This frame carries the drive of a taped-on switch pusher and closes its back, inside a housing whose square room grows from 31.6 mm at the face to 32.2 mm at the open back; 200,000 a year, dry rooms. Measured from the middle of the box's face (x toward the arm, y toward the wall, z up), it takes at (y, z) a gear motor with its face at x 9.4, 4 mm boss at (11, −8.63) and M1.6 threads 9 mm apart along z; a 2.85 mm gear axle at (18.23, −10.98); and, at x 10.6, an arm guide with a 1.5 mm peg at (3.4, −7.6), a 1 × 3 mm tongue at (22.75, −10) and screws at (3.1, −11.2) and (13.5, 11.3). A board at x 0.4 to 1.2 is screwed at (18.2, −4.9) and (18.2, 11.6), and a 15.6 × 27 mm cell stands at x −7.7, y 25.3 between contacts at y 24.7, z ±13.75. The tape face is y 34.5 up to x 4, then the back steps to y 24.5, where a foot of radius 6.65 about x 12.65 passes and the arm stops with 13 N. The housing's top and bottom each have a snap groove 0.35 mm deep, at y 32.4 to 33.65 and up to x 3. The board's 1.8 mm reset button at (29.8, 13.1) is pressed through the back, and the cell's cover reaches in to x −9.3 along the housing's top and bottom, with 3 mm wide tabs at y 25.8.

Everything that must stay in mesh belongs on one plate, so a 1.2 mm bulkhead carries motor, axle and guide, and their spacing comes from one mould. The frame is injection moulded in ABS and drawn along x, the direction of all those bores.

The arm's force has to get from the bulkhead to the tape. Two side walls, 1.35 mm thick, run round the step to the base for this. They also back the cell's contacts and guide the cell.

The axle's 3 mm bore is 3 mm long, through the bulkhead and a boss that is open toward the motor. Where the arm stops, the step's floor is narrow beside the foot's opening, so a 4 mm deep rib ties it to the bulkhead. Two saddles stop the cell 0.25 mm short of the board. Hooks on the base's edges snap into the housing.

CAD program (FreeCAD, mm):

```python
"""Chassis. The stepped back of the body and the frame of the drive in one; it is drawn along x."""

import math
import FreeCAD as App
import Part
from FreeCAD import Vector

SIZE = 34.5  # width and height at half depth, and the depth
WALL = 1.3
ROOM_CORNER = 4.0
ROOM_EDGE = 0.5
DRAFT = 0.5  # degrees, on the deep walls of the mouldings
LEAN = math.tan(math.radians(DRAFT))
SEAM = 0.1  # between pieces that stand still
PLAY = 0.2  # between mouldings that slide
LEAD_IN = 0.3
STEP_X = 4.0  # the base ends here
STEP_Y = 24.5  # depth of the arm's side
RIB = 0.9
BARB = 0.35
PLATE = 1.2
BULKHEAD_X = (9.4, 10.6)  # carries the motor and the gears
POCKET_Y = 17.3  # floor of the pocket for the arm's foot
PARTITION_Z = (-1.8, 4.2)  # between the cell and the motor's leads
PARTITION_END = -15.0
HOOK_X = (-6.0, 2.8)  # hooks that hold the chassis in the shell
HOOK_Y = (32.4, 33.5)
CHEEK = 1.35  # two cheeks carry the arm's push from the bulkhead to the base
CHEEK_FROM = (-11.5, 16.3)  # their free end and their front edge
CHEEK_RAMP = ((CHEEK_FROM[0], 15.4), (-9.6, 13.6))  # x and z; their ends are a funnel for the cell
CHEEK_SLOT = (-6.5, (23.2, 27.5))  # its end and its sides; it takes the contact's tip and the cover's tab
CELL_GUIDE_Y = (21.4, 22.6)  # a rib on each cheek keeps the cell's can below that tip
SADDLE = (3.6, 1.1)  # two saddles reach through the board and stop the cell 0.25 short of it
SADDLE_Z = 6.5
WEB = 1.1  # ties the posts and the bearing to floor and cheeks
STOP_RIB = 4.0  # its depth; it ties the step's floor to the bulkhead where the arm's tongue stops on it
GATE_RECESS = (0.6, 5.0)  # depth and width; it keeps the gate's stub off the shell, on which the bulkhead's edge stands
GATE_Z = 11.0
BEARING_BORE = 3.0
BEARING_BOSS = (5.0, 1.8)  # diameter and height
POST_D = 3.4
POST_PILOT = 1.35
POST_PILOT_DEPTH = 5.0
POSTS = [(18.2, -4.9), (18.2, 11.6)]  # y and z
RESET_AT = (29.8, 13.1)  # y and z
RESET_HOLE = 3.8
ARM_X = 17.5
ARM_WIDTH = 10.4
TONGUE_Z = (4.0, 8.0)  # the upper runner only keeps the arm from rolling
FOOT_CENTRE = 4.85  # under the outer face
FOOT_R = 6.65
FOOT_LEAD_IN = (0.8, 0.6)  # on the foot and on its pocket's mouth
POCKET_R = FOOT_R + 0.3
POCKET_FLAT = ARM_WIDTH / 2 + PLAY  # the foot is flat underneath, where it passes the slideway's rail
GUIDE_WALL = 0.8
UPPER_WALL = TONGUE_Z[1] + 0.3
BRIDGE_Y = (5.7, 22.25)  # the arm guide's lower lip spans both gears, between two legs
BRIDGE_Z = -13.0
EARS = [(3.1, -11.2), (13.5, 11.3)]  # y and z of the arm guide's two screws
EAR_BOSS = 3.4  # behind the bulkhead
DOWEL = (1.5, 1.1)  # diameter and length
DOWEL_AT = (3.4, -7.6)
TENON = (1.0, 3.0)  # under the rear leg: it takes the loads of the rail and of the gear into the bulkhead
TENON_AT = (BRIDGE_Y[1] + TENON[0] / 2, -10.0)
MODULE = 0.6
RACK_LINE = -7.8  # z of the rack's pitch line
GEAR_TEETH = 10
GEAR_SHIFT = 0.3
GEAR_R = GEAR_TEETH * MODULE / 2
CENTRES = 7.6
MESH_ANGLE = 18
MOTOR_Y = 11.0
GEAR_AT = (MOTOR_Y + CENTRES * math.cos(math.radians(MESH_ANGLE)), RACK_LINE - GEAR_R - GEAR_SHIFT * MODULE)
MOTOR_AT = (MOTOR_Y, GEAR_AT[1] + CENTRES * math.sin(math.radians(MESH_ANGLE)))
MOTOR_BOSS = (4.0, 0.8)
MOTOR_SCREWS = 9.0
SCREW_D = 1.6
SCREW_HOLE = 1.8
MOTOR_SCREW_HEAD = 2.8
MOTOR_SCREW_SUNK = 0.2  # the pinion passes over the heads
CELL_AT = (-7.7, 25.3)
CELL_D = 15.6
CELL_LENGTH = 27.0
STRIP = 0.2
CONTACT_AT = (24.7, 13.75)  # y and z
CONTACT_WIDTH = (4.0, 2.4)  # at the root and at the crest
CONTACT_SEAT = 0.9  # from the board; the strip's back bears on a pad of the cheek that ends here
CONTACT_STOP = (0.2, 6.3)  # step and reach of that pad behind the spring: it stops the crest before a knock of the cell can crush it
CONTACT_TAIL = (1.2, 2.3)  # its kink and its end, behind the board's back; the end bears on a ledge, so the solder carries no load
CONTACT_KINK = 35  # degrees
CONTACT_ROOT = 2.5  # straight from the board
CONTACT_CREST = 6.8
CONTACT_TIP = 2.6
CONTACT_RAMP = 58  # degrees, leads the cell in; with the bay empty its tip still lies close to the cheek, above the cell's small pole
CONTACT_BEND_R = 0.8
LEDGE = (1.9, 1.0)  # x of its front, and its thickness
BOARD_X = 0.4
BOARD_T = 0.8
SADDLES = [(CELL_AT[1], side * SADDLE_Z) for side in (-1, 1)]


def half(y):
    """Half the shell's width at depth y."""
    return SIZE / 2 + (y - SIZE / 2) * LEAN


def block(x, y, z):
    """A box from one x, y and z to another."""
    return Part.makeBox(abs(x[1] - x[0]), abs(y[1] - y[0]), abs(z[1] - z[0]), Vector(min(x), min(y), min(z)))


def about(middle, width):
    return middle - width / 2, middle + width / 2


def outline(points):
    """A closed wire through the points."""
    return Part.makePolygon(points + [points[0]])


def patch(x, y, z):
    """A rectangle across x, from one y and z to another."""
    return outline([Vector(x, y[0], z[0]), Vector(x, y[1], z[0]), Vector(x, y[1], z[1]), Vector(x, y[0], z[1])])


def prism(profile, way):
    """A straight prism from a wire."""
    return Part.Face(profile).extrude(way)


def drafted(profile, length):
    """A prism with draft from a wire across x; a negative length goes toward -x."""
    end = profile.makeOffset2D(-abs(length) * LEAN, 2).Wires[0]
    return Part.makeLoft([profile, end.translated(Vector(length, 0, 0))], True, True)


def drafted_square(inset, corner, front, back, edge):
    """The shell's outside, or a surface that far inside it, from one depth to another; edge rounds it at the front."""
    sections = []
    for y in (front, back):
        reach = half(y) - inset
        radius = corner + half(y) - SIZE / 2
        end = reach - radius
        middle = end + radius * math.sqrt(0.5)
        edges = []
        for c, s in ((1, 0), (0, 1), (-1, 0), (0, -1)):
            p = [Vector(u * c - v * s, y, u * s + v * c)
                 for u, v in ((reach, -end), (reach, end), (middle, middle), (end, reach))]
            edges += [Part.LineSegment(p[0], p[1]).toShape(), Part.Arc(p[1], p[2], p[3]).toShape()]
        sections.append(Part.Wire(edges))
    solid = Part.makeLoft(sections, True, True)
    return solid.makeFillet(edge, [e for e in solid.Edges if e.CenterOfMass.y < front + 0.01])


def hook_section(side):
    """A hook on the edge of the base plate, with its lead-in toward the face."""
    wall = half(HOOK_Y[1]) - WALL
    points = [(HOOK_Y[0], wall - SEAM - RIB), (HOOK_Y[1], wall - SEAM - RIB), (HOOK_Y[1], wall + BARB), (HOOK_Y[1] - LEAD_IN, wall + BARB), (HOOK_Y[0], wall - SEAM)]
    return outline([Vector(HOOK_X[1], y, side * z) for y, z in points])


def cheek(side):
    """A wall from the bulkhead round the step to the base, with the cell's guide, and the seat and the stop of a contact."""
    near, end, seat = BULKHEAD_X[0], CHEEK_FROM[0], BOARD_X - CONTACT_SEAT
    edge = [(y, half(y) - WALL - SEAM) for y in (CHEEK_FROM[1], SIZE - PLATE / 2)]
    section = [(y, side * z) for y, z in edge] + [(y, side * (z - CHEEK)) for y, z in reversed(edge)]
    rib_z = side * (CONTACT_AT[1] + STRIP / 2 - (near - seat) * LEAN), side * (edge[0][1] - CHEEK / 2)
    seat_y = CELL_GUIDE_Y[0], CONTACT_AT[0] + CONTACT_WIDTH[0] / 2 + SEAM
    wall = drafted(outline([Vector(near, y, z) for y, z in section]), end - near)
    for y, reach in ((CELL_GUIDE_Y, end), (seat_y, seat)):
        wall = wall.fuse(drafted(patch(near, y, rib_z), reach - near)).removeSplitter()
    stop_z = rib_z[0] + side * CONTACT_STOP[0], rib_z[1]
    wall = wall.fuse(drafted(patch(near, seat_y, stop_z), BOARD_X - CONTACT_STOP[1] - near)).removeSplitter()
    wall = wall.cut(block((STEP_X - PLATE / 2, SIZE), (STEP_Y - PLATE / 2, SIZE), (-SIZE, SIZE)))
    funnel = [*CHEEK_RAMP, (end, CHEEK_RAMP[1][1])]
    wall = wall.cut(prism(outline([Vector(x, 0, side * z) for x, z in funnel]), Vector(0, SIZE, 0)))
    return wall.cut(drafted(patch(end, CHEEK_SLOT[1], (0, side * SIZE)), CHEEK_SLOT[0] - end))


def ledge_section(side):
    """The ledge on the riser that a contact's tail bears on."""
    top = CONTACT_AT[1] + contact_line()[0][1] - STRIP / 2 * math.cos(math.radians(CONTACT_KINK))
    front, root, under = LEDGE[0], STEP_X - PLATE / 2, top - LEDGE[1]
    points = [(root, under), (front, under), (front, top - LEAD_IN), (front + LEAD_IN, top), (root, top)]
    return outline([Vector(x, CONTACT_AT[0] + CONTACT_WIDTH[0] / 2, side * z) for x, z in points])


def pocket_section(y, more=0.0):
    """The foot's pocket seen from the base, or an outline so much larger: round, flat below, and open toward the arm."""
    radius, flat, lean = POCKET_R + more, POCKET_FLAT + more, FOOT_CENTRE * LEAN
    heel = -math.sqrt(radius ** 2 - flat ** 2)
    tilt = math.radians(DRAFT)

    def at(u, v):
        return Vector(ARM_X - FOOT_CENTRE + u * math.cos(tilt), y - u * math.sin(tilt), v)

    arc = Part.Arc(at(0, radius), at(-radius, 0), at(heel, -flat)).toShape()
    lines = Part.makePolygon([at(heel, -flat), at(FOOT_CENTRE, heel * LEAN - flat - lean), at(FOOT_CENTRE, radius + lean), at(0, radius)])
    return Part.Wire([arc] + lines.Edges)


def bearing_section(x):
    """The boss of the output gear's inner bearing, a circle with one side cut off."""
    y, z = GEAR_AT
    radius, cut = BEARING_BOSS[0] / 2, BEARING_BORE / 3
    rise = math.sqrt(radius ** 2 - cut ** 2)
    low, high = Vector(x, y - cut, z - rise), Vector(x, y - cut, z + rise)
    return Part.Wire([Part.Arc(low, Vector(x, y + radius, z), high).toShape(), Part.LineSegment(high, low).toShape()])


def saddle_section(x, y, z):
    """A slot with round ends, long in y."""
    reach, radius = SADDLE[0] / 2, SADDLE[1] / 2
    end = reach - radius
    a, b = Vector(x, y - end, z - radius), Vector(x, y + end, z - radius)
    c, d = Vector(x, y + end, z + radius), Vector(x, y - end, z + radius)
    return Part.Wire([
        Part.LineSegment(a, b).toShape(),
        Part.Arc(b, Vector(x, y + reach, z), c).toShape(),
        Part.LineSegment(c, d).toShape(),
        Part.Arc(d, Vector(x, y - reach, z), a).toShape(),
    ])


def hole(place, radius, depth, sink=0.0):
    """A hole from the bulkhead's outer face; sink is the radius of its 90 degree countersink."""
    at, way = Vector(BULKHEAD_X[1], *place), Vector(-1, 0, 0)
    bore = Part.makeCylinder(radius, depth, at, way)
    if sink:
        bore = bore.fuse(Part.makeCone(sink, radius, sink - radius, at, way))
    return bore


def screw_pilots(x, places, way):
    """Pilots for the thread-forming screws, with their lead-in, from x along the way."""
    pilots = []
    for y, z in places:
        at, along = Vector(x, y, z), Vector(way, 0, 0)
        pilot = Part.makeCone(POST_PILOT / 2, POST_PILOT / 2 - POST_PILOT_DEPTH * LEAN, POST_PILOT_DEPTH, at, along)
        pilots.append(pilot.fuse(Part.makeCone(SCREW_D / 2, POST_PILOT / 2 - SEAM, 2 * LEAD_IN, at, along)))
    return pilots


def contact_line():
    """Corners of the contact's middle line: the tail's end, three bends and the tip. The board's back is x = 0."""
    kink, end = CONTACT_TAIL
    drop = CONTACT_AT[1] - CELL_LENGTH / 2 - STRIP / 2
    ramp = math.radians(CONTACT_RAMP)
    fall = math.atan2(drop, CONTACT_CREST - CONTACT_ROOT)
    drop += (CONTACT_BEND_R + STRIP / 2) * (math.cos((ramp - fall) / 2) / math.cos((ramp + fall) / 2) - 1)  # what the bend rounds off
    return [(-end, (kink - end) * math.tan(math.radians(CONTACT_KINK))), (-kink, 0), (CONTACT_ROOT, 0), (CONTACT_CREST, -drop),
            (CONTACT_CREST + CONTACT_TIP * math.cos(ramp), CONTACT_TIP * math.sin(ramp) - drop)]


near, far = BULKHEAD_X
riser, floor, base, rim = STEP_X - PLATE, STEP_Y - PLATE, SIZE - PLATE, SIZE / 2
board_top = BOARD_X + BOARD_T

chassis = prism(pocket_section(POCKET_Y - PLATE, PLATE), Vector(0, STEP_Y - PLAY - POCKET_Y + PLATE, 0))  # wall of the foot's pocket
chassis = chassis.common(block((0, far), (0, SIZE), (-rim, rim)))
step = [(riser, SIZE), (riser, floor + (near - riser) * LEAN), (near, floor), (far, floor),
        (rim, floor + (rim - far) * LEAN), (rim, STEP_Y - (rim - STEP_X) * LEAN), (STEP_X, STEP_Y), (STEP_X, SIZE)]
chassis = chassis.fuse(prism(outline([Vector(x, y, -rim) for x, y in step]), Vector(0, 0, 2 * rim)))  # floor and riser of the step
chassis = chassis.fuse(drafted(patch(riser, (base, SIZE + PLATE), about(0, 2 * (half(base) - WALL - SEAM))), -rim - riser))  # base, trimmed below
chassis = chassis.fuse(block(BULKHEAD_X, (WALL, floor), (-rim, rim))).removeSplitter()
chassis = chassis.cut(block(BULKHEAD_X, (WALL, WALL + GATE_RECESS[0]), about(GATE_Z, GATE_RECESS[1])))
over_guide = UPPER_WALL + GUIDE_WALL + PLAY
chassis = chassis.fuse(drafted(patch(far, (floor - STOP_RIB, floor + PLAY), (over_guide, over_guide + RIB)), rim - far))  # rib at the arm's stop
root = ARM_X - FOOT_CENTRE - POCKET_R
lean = (root - PARTITION_END) * LEAN
chassis = chassis.fuse(drafted(patch(root, (POCKET_Y - RIB - lean, POCKET_Y + lean), PARTITION_Z), PARTITION_END - root))
chassis = chassis.fuse(drafted(bearing_section(near), -BEARING_BOSS[1]))  # inner bearing of the output gear; its boss is open toward the motor
for places, height in ((POSTS, near - board_top), (EARS, EAR_BOSS)):  # posts of the board, and bosses for the slideway's screws
    for y, z in places:
        chassis = chassis.fuse(Part.makeCone(POST_D / 2, POST_D / 2 - height * LEAN, height, Vector(near, y, z), Vector(-1, 0, 0)))
chassis = chassis.removeSplitter()
for side in (-1, 1):
    chassis = chassis.fuse(cheek(side))
chassis = chassis.removeSplitter()
cheek_z = half(CHEEK_FROM[1]) - WALL - CHEEK / 2
webs = [((y, floor + PLAY), about(z, WEB), riser) for y, z in POSTS]
webs += [(about(POSTS[1][0], WEB), (POSTS[1][1], cheek_z), riser), (about(GEAR_AT[0], WEB), (-cheek_z, GEAR_AT[1]), near - BEARING_BOSS[1])]
for y, z, end in webs:
    chassis = chassis.fuse(drafted(patch(near, y, z), end - near)).removeSplitter()
for y, z in SADDLES:  # saddles of the cell
    chassis = chassis.fuse(drafted(saddle_section(riser, y, z), BOARD_X - 2 * LEAD_IN - riser))
cell_reach = SADDLE_Z + SADDLE[1]
chassis = chassis.cut(Part.makeCylinder(CELL_D / 2 + SEAM / 2, 2 * cell_reach, Vector(*CELL_AT, -cell_reach)))
for side in (-1, 1):
    chassis = chassis.fuse(block((board_top, riser), (CELL_AT[1], base + PLAY), about(side * SADDLE_Z, SADDLE[1] - SEAM)))  # the board's rear lies on this rib
    chassis = chassis.fuse(prism(ledge_section(side), Vector(0, floor + PLAY - CONTACT_AT[0] - CONTACT_WIDTH[0] / 2, 0)))
chassis = chassis.removeSplitter()
chassis = chassis.cut(prism(pocket_section(POCKET_Y), Vector(0, SIZE - POCKET_Y, 0)))
flare = FOOT_LEAD_IN[1]
chassis = chassis.cut(Part.makeLoft([pocket_section(STEP_Y - flare - 2 * SEAM, -SEAM), pocket_section(STEP_Y, flare + SEAM)], True, True))
chassis = chassis.cut(drafted(patch(rim, (floor - PLAY, STEP_Y + PLAY), (BRIDGE_Z - 2 * SEAM, 0)), far - rim))  # for the slideway's rear leg
chassis = chassis.common(drafted_square(WALL + SEAM, ROOM_CORNER - SEAM, WALL, SIZE, ROOM_EDGE))
for side in (-1, 1):
    chassis = chassis.fuse(drafted(hook_section(side), HOOK_X[0] - HOOK_X[1]))
chassis = chassis.removeSplitter()

chassis = chassis.cut(hole(GEAR_AT, BEARING_BORE / 2, PLATE + BEARING_BOSS[1], BEARING_BORE / 2 + LEAD_IN))
chassis = chassis.cut(hole(MOTOR_AT, (MOTOR_BOSS[0] + 0.2) / 2, PLATE))  # N20 face: boss, and two M1.6 at 9 mm
for z in about(MOTOR_AT[1], MOTOR_SCREWS):
    chassis = chassis.cut(hole((MOTOR_AT[0], z), SCREW_HOLE / 2, PLATE, MOTOR_SCREW_HEAD / 2 + MOTOR_SCREW_SUNK))
chassis = chassis.cut(hole(DOWEL_AT, (DOWEL[0] + SEAM) / 2, PLATE))
chassis = chassis.cut(block(BULKHEAD_X, about(TENON_AT[0], TENON[0] + SEAM), about(TENON_AT[1], TENON[1] + SEAM)))
for pilot in screw_pilots(board_top, POSTS, 1) + screw_pilots(far, EARS, -1):
    chassis = chassis.cut(pilot)
chassis = chassis.cut(Part.makeCylinder(RESET_HOLE / 2, PLATE, Vector(riser, *RESET_AT), Vector(1, 0, 0)))

result = chassis.removeSplitter()
Part.show(result)
```
